One of two contacts in a robotic mower's nose, where it meets its dock. Datum: the pocket's back wall on the mower's centreline; x to the side, y forward.
- Dock contact: slides in from the front and stops at y = 8. Its tip springs outward, reaches x = 29 when free, can yield 3 mm, and presses with 3 N.
- Wall: plastic, with a hole for a 2.9 mm screw at x = 20 and a 3 mm hole for the lead at x = 12, both at the contact's height. Ledges above and below leave 14.4 mm.
- Pocket's side wall: x = 38.
- The mower may arrive several millimetres too high or low.
- Current: 2 A at 25.2 V, outdoors, often wet.
- Several dockings a day for years.
- The same is needed on the left: 60,000 a year in all.

The dock's contact springs, so this one only has to stand firm, conduct, and stay clean by being wiped.

It is a strip 14 mm wide and 0.5 thick. A 17 mm foot lies on the wall, with a hole for the screw and room to solder the lead to its back. Then it bends 88 degrees and runs forward for 13 mm. Its inner face lies at x = 27.4 where the contact stops, which pushes the tip in by 1.6 mm. The front end flares outward by 30 degrees to x = 30.6, so the free tip at 29 enters without catching. The width allows for height errors.

The foot is loaded most as the tip slides in past the flare: 3 N × 15 mm on this section gives about 77 MPa, which falls to 41 MPa where the contact stops, at 8 mm. Both are little for phosphor bronze. Nickel, 5 µm thick, resists corrosion.

The strip is symmetrical about its length, so one piece serves both sides. A progressive die pierces, cuts and bends it.

The model, in build123d:

```python
"""Charging strip. The origin is the foot's inner end on the wall, at the brief's x = 9; z points forward, as the brief's y."""

import math
from build123d import *

SMALL_CLEAR = 3.4


def bent(legs, radius, thick, width):
    """A strip of sheet, y across it. legs: its straight lengths with the angles between, from the origin along x; it bends up."""
    at, way, under, over = Vector(0, 0, 0), 0, [], []
    def up(degrees):
        return Vector(-math.sin(math.radians(degrees)), 0, math.cos(math.radians(degrees)))
    for k, size in enumerate(legs):
        if k % 2:
            centre = at + up(way) * (radius + thick if size > 0 else -radius)
            lower, upper = (-radius - thick, -radius) if size > 0 else (radius, radius + thick)
            under.append(Edge.make_three_point_arc(*(centre + up(way + size * f) * lower for f in (0, 0.5, 1))))
            over.append(Edge.make_three_point_arc(*(centre + up(way + size * f) * upper for f in (0, 0.5, 1))))
            at, way = centre + up(way + size) * lower, way + size
        else:
            end = at + up(way - 90) * size
            under.append(Edge.make_line(at, end))
            over.append(Edge.make_line(at + up(way) * thick, end + up(way) * thick))
            at = end
    ends = [Edge.make_line((0, 0, 0), (0, 0, thick)), Edge.make_line(at, at + up(way) * thick)]
    return Solid.extrude(Face(Wire(under + over + ends)).moved(Pos(0, -width / 2)), (0, width, 0))


STRIP = dict(legs=(17, 88, 13, -30, 5), radius=1.2, thick=0.5, width=14)  # the dock's pin slides along its inner face
STRIP_HOLE = 11

with BuildPart() as strip:
    add(bent(**STRIP))
    with Locations((STRIP_HOLE, 0, STRIP["thick"])):
        Hole(SMALL_CLEAR / 2, 1)

result = strip.part
```
